We need the main lifting lever of a balancing arm. It rocks on a pivot at the mast, carries an elbow at its front end, and is pulled down at its tail by an air cylinder.

Measure along the bar from the mast pivot:
- elbow pivot at +1,240 mm; at both pivots a 41.3 mm bearing sleeve is welded crosswise through the bar;
- cylinder pin at -415 mm, held by two fork plates on the bar's sides, 60.3 mm apart inside; the rod eye between them has a 35 mm radius;
- fork cheeks at both pivots, 96 mm apart.

The cylinder pulls 4.6 kN against 1.5 kN at the elbow. The elbow can add 6 kN along the bar, or about 470 N m of twist. The pull changes by a third at each of 40 lifts an hour, over two shifts. Both ends are welded shut against damp. We build 120 a year.

Bending peaks at the mast pivot, just where the sleeve's hole weakens the bar. I therefore run one S355 tube from tail to elbow, so that no butt joint lies across that section. It is sawn and drilled.

A 60.3 mm square tube fits between the fork plates, and its closed section takes the twist. With a 6.35 mm wall, 4.6 kN x 414 mm on 18,400 mm³ gives 103 MPa at the hole. A 4.76 mm wall would give 126 MPa. The load along the bar adds under 10 MPa.

The sleeve holes are 41.5 mm, an easy fit for welding. The tail stops at -365 mm. That leaves 15 mm to the rod eye, room for an end plate, while the fork plates still overlap the tube. The front end runs 32 mm past the elbow pivot. A 4 mm hole in the underside, midway between the pivots, lets hot air out while the ends are welded. Left open, it would let damp in, so I have it welded over once the bar has cooled, before painting.

The part in FreeCAD (millimetres):

```python
"""Upper bar."""

import FreeCAD as App
import Part
from FreeCAD import Vector

TUBE, TUBE_R = 60.325, 8  # square tube: outside, corner radius
VENT = 4  # lets hot air out while the ends are welded; welded over once the bar has cooled, before painting
BAR_L = 1240
LEVER_WALL = 6.35  # the upper bar and its tail are one tube, which carries the lifting moment with 103 MPa at the pivot
BAR_END = 32
TAIL_END = 365
BOSS_HOLE = 41.5


def rounded_bar(start, end, w, r):
    """A square bar along x with rounded corners."""
    bar = Part.makeBox(end - start, w, w, Vector(start, -w / 2, -w / 2))
    middle = (start + end) / 2
    corners = [e for e in bar.Edges if abs(e.CenterOfMass.x - middle) < 0.01]
    return bar.makeFillet(r, corners)


def square_tube(start, end, wall):
    """The arm's tube along x."""
    outside = rounded_bar(start, end, TUBE, TUBE_R)
    inside = rounded_bar(start, end, TUBE - 2 * wall, TUBE_R - wall)
    return outside.cut(inside)


tube = square_tube(-TAIL_END, BAR_L + BAR_END, LEVER_WALL)
for x in (0, BAR_L):
    tube = tube.cut(Part.makeCylinder(BOSS_HOLE / 2, 2 * TUBE, Vector(x, -TUBE, 0), Vector(0, 1, 0)))
tube = tube.cut(Part.makeCylinder(VENT / 2, TUBE, Vector(BAR_L / 2, 0, -TUBE)))

result = tube
Part.show(result)
```
